- Seals the plug plate on the rear of a robot's base, where motor cables and air enter.
- Plate: flat steel, 300 × 184 mm, with 20 mm corner radii.
- Box behind it: a machined rim of the same outline round an opening of 274 × 158 mm with 12 mm corners.
- Eight M5 screws clamp the two. From the plate's centre they lie at (±143.5, ±55) and (±60, ±85.5) mm.
- Sawdust and splashing water outside; wiring and a circuit board inside. 5 to 40 °C, with some grease about.
- The plate comes off for service, so the joint must open cleanly.
- 1,000 a year.

A liquid sealant would glue the plate down, so I use a loose gasket cut from 1 mm NBR sheet, which stands grease. Tightened to 0.8 mm it is squeezed by a fifth, enough to follow two flat faces.

It is one closed frame with no joints to leak. The outline matches the plate and the window matches the box's opening, so the rubber covers the full 13 mm of rim and none hangs into the wiring.

The screw holes are 5.5 mm and lie in the middle of the rim. That leaves 3.75 mm of rubber on each side, so the seal isn't broken inside or outside the screws. The holes also hold the gasket in place while the plate goes on. Laser cutting makes outline, window and holes in one pass without a tool.

The part in build123d (millimetres):

```python
"""Plate gasket. The origin lies 102 mm below the plate's centre, at the level of the base's foot; x runs across the plate and y up."""

import math
from typing import NamedTuple
from build123d import *

SHOULDER_X, SHOULDER_Z = 150, 680
ARM_L = 870
SHOULDER = (SHOULDER_X, SHOULDER_Z)
STOCK = 3
COVER_WALL = 5
COVER_FLANGE = 8
LID_T = 2.28
PITCH = {3: 0.5, 4: 0.7, 5: 0.8, 6: 1, 8: 1.25, 10: 1.5, 12: 1.75, 16: 2, 20: 2.5}
CLEARANCE = {3: 3.4, 4: 4.5, 5: 5.5, 6: 6.6, 8: 9, 10: 11, 12: 13.5, 16: 18, 20: 22}
COUNTERBORE = {4: 8, 5: 10, 6: 11, 8: 15, 10: 18, 12: 20, 16: 34}
GASKET_T, GASKET_GAP = 1, 0.8  # free and fitted


def sin(angle):
    return math.sin(math.radians(angle))


def cos(angle):
    return math.cos(math.radians(angle))


def tan(angle):
    return math.tan(math.radians(angle))


def sign(side):
    return 1 if side[0] == "+" else -1


def spot(side, level, u=0, v=0):
    """The point at that level on the side's axis; u and v are the other two coordinates, in the order x, y, z."""
    point = [u, v]
    point.insert("XYZ".index(side[1]), level)
    return Vector(*point)


def way(side):
    return spot(side, sign(side))


def polar(radius, angle, centre=(0, 0)):
    return (centre[0] + radius * cos(angle), centre[1] + radius * sin(angle))


def ring(count, pcd, start=None, centre=(0, 0)):
    return tuple(polar(pcd / 2, (180 / count if start is None else start) + 360 * k / count, centre) for k in range(count))


def four(u, v, centre=(0, 0)):
    return tuple((centre[0] + i * u, centre[1] + j * v) for i, j in ((1, 1), (-1, 1), (-1, -1), (1, -1)))


def shifted(points, centre):
    return tuple((u + centre[0], v + centre[1]) for u, v in points)


def oblong(u0, v0, u1, v1, radius=0):
    return ((u0, v0, radius), (u1, v0, radius), (u1, v1, radius), (u0, v1, radius))


def mirrored(corners):
    """Closes half an outline by its mirror image in v."""
    return (*corners, *((c[0], -c[1], *c[2:]) for c in reversed(corners)))


class Holes(NamedTuple):
    """Drilled, reamed or tapped holes. spot: (d, height) of the spot face or counterbore above the level.
    gallery: the depth to which the tap drill goes on. place: the frame of holes that lie at a slant."""
    side: str
    level: float
    points: tuple
    d: float
    depth: float
    kind: str = "drill"
    spot: tuple = ()
    fine: float = 0
    gallery: float = 0
    place: Location = Location()

    @property
    def pitch(self):
        return self.fine or PITCH[self.d]

    @property
    def drill(self):
        """Diameter and full depth of the drilled hole."""
        if self.kind == "tap":
            return round(self.d - self.pitch, 1), max(self.depth + 2 * self.pitch, self.gallery)
        return (round(self.d - (0.2 if self.d < 13 else 0.5), 1), self.depth + 1) if self.kind == "ream" else (self.d, self.depth)


class Bolts(NamedTuple):
    """Cap screws, put in from that side through grip into the face at level. washer: bore, outside and thickness of one under each head."""
    side: str
    level: float
    points: tuple
    m: int
    length: int
    grip: float
    washer: tuple = (0, 0, 0)

    @property
    def seat(self):
        return self.level + sign(self.side) * self.grip

    def tapped(self, spot=()):
        return Holes(self.side, self.level, self.points, self.m, math.ceil(self.length - self.grip - self.washer[2] + 1.6 * PITCH[self.m]), "tap", spot)

    def through(self, sunk=0):
        return Holes(self.side, self.seat, self.points, CLEARANCE[self.m], self.grip + 0.5, spot=(COUNTERBORE[self.m], sunk) if sunk else ())


class Reducer(NamedTuple):
    """A bought reducer. Its output face is z = 0; depths are measured back from it."""
    name: str
    ratio: int
    grams: int
    length: float
    out_d: float
    case_d: float
    flange_d: float
    case_from: float
    flange: tuple
    case_holes: tuple
    case_m: int
    out_holes: tuple
    out_m: int
    input_d: float
    hollow: float
    seal: tuple
    face_ring: tuple
    torque: tuple  # N m: rated, and while speeding up
    tail: tuple = (0, 0)  # diameter and length of a narrower end of the case, behind its length


REDUCERS = {
    1: Reducer("hollow cycloidal reducer size 200C, 35:1, with main bearings", 35, 46000, 105, 260, 310, 347, 10, (45, 70), ring(16, 329), 10, ring(12, 200), 12, 110, 76, (290, 14), (160, 3), (1960, 4900)),
    2: Reducer("cycloidal reducer size 380, 141:1, with main bearings and a hollow input gear, bore 38", 141, 42000, 125, 215, 255, 295, 12, (43, 68), ring(16, 276), 10, ring(12, 170), 12, 48, 50, (240, 12), (130, 3), (3720, 9310)),
    3: Reducer("cycloidal reducer size 125, 121:1, with main bearings and a hollow input gear, bore 38", 121, 13900, 80, 150, 186, 221, 10, (26, 46), ring(16, 204), 8, ring(12, 116), 10, 48, 50, (170, 10), (85, 3), (1225, 3060)),
    4: Reducer("hollow cycloidal reducer size 35, 41:1, with main bearings for a tilting moment of 2150 N m", 41, 9000, 70, 130, 160, 189, 6, (13, 33), ring(16, 175), 6, ring(12, 94), 8, 62, 30, (145, 7), (68, 2), (600, 1500)),
    5: Reducer("cycloidal reducer size 42N, 41:1, with main bearings", 41, 6300, 62, 104, 133, 159, 5, (34, 48), ring(12, 146), 6, mirrored([polar(41, a) for a in range(45, 180, 30)]), 8, 24, 0, (120, 7), (95, 1.5), (410, 1030)),
    6: Reducer("high-torque strain wave reducer size 32, 80:1, wrist unit 138 x 62 with output bearings", 80, 3200, 31, 90, 113, 138, 4, (9, 21), (*four(*polar(62.5, 15)), *four(*polar(62.5, 45))), 6, ring(12, 64, 15), 6, 24, 0, (100, 5), (52, 1.5), (153, 395), (88, 16)),
}
R1, R2, R3, R4, R5, R6 = REDUCERS.values()
PORT_HALF = 150
BOX_END, BOX_Z, BOX_WALL, PLATE_T = -412, (10, 194), 13, 4.76
PLATE_BOLTS = Bolts("-X", BOX_END, (*four(143.5, 55, (0, 102)), *four(60, 85.5, (0, 102))), 5, 16, PLATE_T + GASKET_GAP)
INLETS = ((100, 122), (42, 122))
INLET_CUT = (35, 82)
TUB_X, TUB_HALF, TUB_Z, COVER_1_HALF = (-312, -58), 150, 490, 130
COVER_1_BOLTS = Bolts("+Z", TUB_Z, four(60, 140, (-185, 0)), 6, 20, COVER_FLANGE)
BARREL_Y = (-135, 95)
BARREL_MOUTH = 240
COVER_2_ANGLES = tuple(a + 90 * k for k in range(4) for a in (18, 72))
COVER_2_BOLTS = Bolts("-Y", BARREL_Y[0], tuple(polar(131, a, SHOULDER) for a in COVER_2_ANGLES), 6, 20, COVER_FLANGE)
ARM_OUTER = 278
R2_Y = BARREL_Y[1] + R2.flange[1]
R3_SEAT_Y = 92
R3_Y = R3_SEAT_Y + R3.flange[1]
HUBS = ((0, 164, 138, R2_Y + 27), (ARM_L, 122, 98, R3_Y + 24))  # z, radius, pocket radius, pocket floor
CAP_BOLTS = tuple(Bolts("+Y", ARM_OUTER, ring(6, 2 * pocket + 22, 0, (0, z)), 5, 10, LID_T + GASKET_GAP) for z, _, pocket, _ in HUBS)
HATCH_AT, HATCH_HALF, HATCH_Y = (95, 450), (66, 55), 135
HATCH_BOLTS = Bolts("-Y", HATCH_Y, four(57, 46, HATCH_AT), 4, 10, LID_T + GASKET_GAP)
ELBOW_HALF = 116
COVER_3_END = -256
LOBE_ANGLE, COVER_3_FLANGE = 157, (115, 108)
COVER_3 = ((STOCK - ELBOW_HALF, 112, 102, 40, 84), (-180, 110, 88, 37, 76), (COVER_3_END + 11, 107, 69, 28, 66))
FLUTES = tuple(LOBE_ANGLE + 45 + 90 * k for k in range(4))
COVER_3_BOLTS = Bolts("-Y", -ELBOW_HALF, tuple(polar(99, a) for a in FLUTES), 5, 16, COVER_FLANGE)
WRIST_HALF = 45
R5_Y = WRIST_HALF - 3
CHEEK_Y = (-72, R5_Y + R5.flange[0])
CHEEK_R = 53
CHEEK_END = 122
CHEEK = mirrored(((CHEEK_END, 41, 10), (-CHEEK_R, CHEEK_R + 5, CHEEK_R - 2)))
GEAR_ROOM = mirrored(((116, 15, 10), (97, 37.5, 9), (62, 30.5, 20), (-37, 40, 35)))
GEAR_COVER_BOLTS = Bolts("-Y", CHEEK_Y[0], mirrored(((111, 32), (45, 40), (-26, 37))), 4, 25, 18)


def rounded_path(corners):
    """For each corner (u, v, radius) of a closed outline: where its arc starts, its middle, where it ends, its centre, and whether it turns left."""
    out = []
    for k, corner in enumerate(corners):
        p, radius = Vector(*corner[:2]), corner[2] if len(corner) > 2 else 0
        a, b = ((Vector(*q[:2]) - p).normalized() for q in (corners[k - 1], corners[(k + 1) % len(corners)]))
        half, inward = a.get_angle(b) / 2, (a + b).normalized() if radius else Vector()
        centre = p + inward * (radius / sin(half))
        points = (p + a * (radius / tan(half)), centre - inward * radius, p + b * (radius / tan(half)), centre)
        out.append((*((q.X, q.Y) for q in points), a.cross(b).Z < 0))
    return out


def outline(corners, side="+Z", level=0):
    """A sketch of lines and corner arcs that faces that side."""
    path, edges = [[spot(side, level, *p) for p in arc[:3]] for arc in rounded_path(corners)], []
    for before, (start, middle, end) in zip([path[-1], *path], path):
        if (start - before[2]).length > 1e-6:
            edges.append(Edge.make_line(before[2], start))
        if (end - start).length > 1e-6:
            edges.append(Edge.make_three_point_arc(start, middle, end))
    face = Face(Wire(edges))
    return face if face.normal_at().dot(way(side)) > 0 else outline(corners[::-1], side, level)


class Blank(NamedTuple):
    """A laser-cut plate: its outline, round holes (d, points) and windows."""
    thickness: float
    corners: tuple
    holes: tuple = ()
    windows: tuple = ()


def cut_plate(blank):
    """Extrudes a blank into the piece that is being built."""
    with BuildSketch() as sketch:
        add(outline(blank.corners))
        for window in blank.windows:
            add(outline(window), mode=Mode.SUBTRACT)
        for d, points in blank.holes:
            with Locations(*points):
                Circle(d / 2, mode=Mode.SUBTRACT)
    extrude(sketch.sketch, blank.thickness, dir=(0, 0, 1))


def centred(half_u, half_v, radius=0, at=(0, 0)):
    return oblong(at[0] - half_u, at[1] - half_v, at[0] + half_u, at[1] + half_v, radius)


BOX_SPAN = (-PORT_HALF, BOX_Z[0], PORT_HALF, BOX_Z[1])


def inset(span, by):
    return (span[0] + by, span[1] + by, span[2] - by, span[3] - by)


CONNECTOR_PLATE = Blank(PLATE_T, oblong(*BOX_SPAN, 20), ((CLEARANCE[5], PLATE_BOLTS.points),), tuple(centred(INLET_CUT[0] / 2, INLET_CUT[1] / 2, 2, at) for at in INLETS))
COVER_1_SPAN, COVER_1_BODY = (TUB_X[0], -TUB_HALF, TUB_X[1], TUB_HALF), (TUB_X[0] + 1, -COVER_1_HALF, TUB_X[1] - 1, COVER_1_HALF)
HATCH = Blank(LID_T, centred(*HATCH_HALF, 8), ((CLEARANCE[4], shifted(HATCH_BOLTS.points, (-HATCH_AT[0], -HATCH_AT[1]))),))


def lobe_turned(corners):
    return tuple((*polar(v, LOBE_ANGLE + 90, polar(u, LOBE_ANGLE)), *radius) for u, v, *radius in corners)


def lobed(long, short, half, flute, wall=0):
    """A section of the cover of motor 3; with a wall, that far inside it."""
    flutes = [(*polar(flute, angle), 12) for angle in (45, 135)]
    corners = mirrored(((long, half - 4, 18), flutes[0], (half, short, 18), (-half, short, 18), flutes[1], (-short, half, 18)))
    inside = []
    for (u, v, radius), (*_, centre, convex) in zip(corners, rounded_path(corners)):
        share = 1 - (wall if convex else -wall) / radius
        inside.append((centre[0] + (u - centre[0]) * share, centre[1] + (v - centre[1]) * share, radius * share))
    return lobe_turned(inside)


def cover_3_outline(long, r):
    """Round, and drawn out under the long lobe."""
    return lobe_turned(mirrored(((long, (r - long * cos(45)) / sin(45), 60), *((*polar(r / cos(22.5), angle), r - 4) for angle in (67.5, 112.5, 157.5)))))


def gasket_blank(corners, window, bolts, centre=(0, 0)):
    return Blank(GASKET_T, corners, ((CLEARANCE[bolts.m], shifted(bolts.points, (-centre[0], -centre[1]))),), (window,))


def round_gasket(outer, inner, bolts, centre):
    return Blank(GASKET_T, centred(outer, outer, outer), ((CLEARANCE[bolts.m], shifted(bolts.points, (-centre[0], -centre[1]))), (2 * inner, ((0, 0),))))


GASKETS = {
    "Plate": gasket_blank(CONNECTOR_PLATE.corners, oblong(*inset(BOX_SPAN, BOX_WALL), 12), PLATE_BOLTS),
    "Motor 1 cover": gasket_blank(oblong(*COVER_1_SPAN, 36), oblong(*inset(COVER_1_BODY, COVER_WALL + 1), 31), COVER_1_BOLTS),
    "Motor 2 cover": round_gasket(140, BARREL_MOUTH / 2, COVER_2_BOLTS, SHOULDER),
    "Motor 3 cover": gasket_blank(cover_3_outline(*COVER_3_FLANGE), lobed(*COVER_3[0][1:4], 94, COVER_WALL + 3), COVER_3_BOLTS),
    **{name: round_gasket(r - 3, pocket + 2, bolts, (0, z)) for name, (z, r, pocket, _), bolts in zip(("Shoulder cap", "Elbow cap"), HUBS, CAP_BOLTS)},
    "Hatch": gasket_blank(HATCH.corners, centred(HATCH_HALF[0] - 17, HATCH_HALF[1] - 17, 14), HATCH_BOLTS, HATCH_AT),
    "Gear cover": gasket_blank(CHEEK, GEAR_ROOM, GEAR_COVER_BOLTS),
}
name = "Plate"

with BuildPart() as sheet:
    cut_plate(GASKETS[name])

result = sheet.part
```
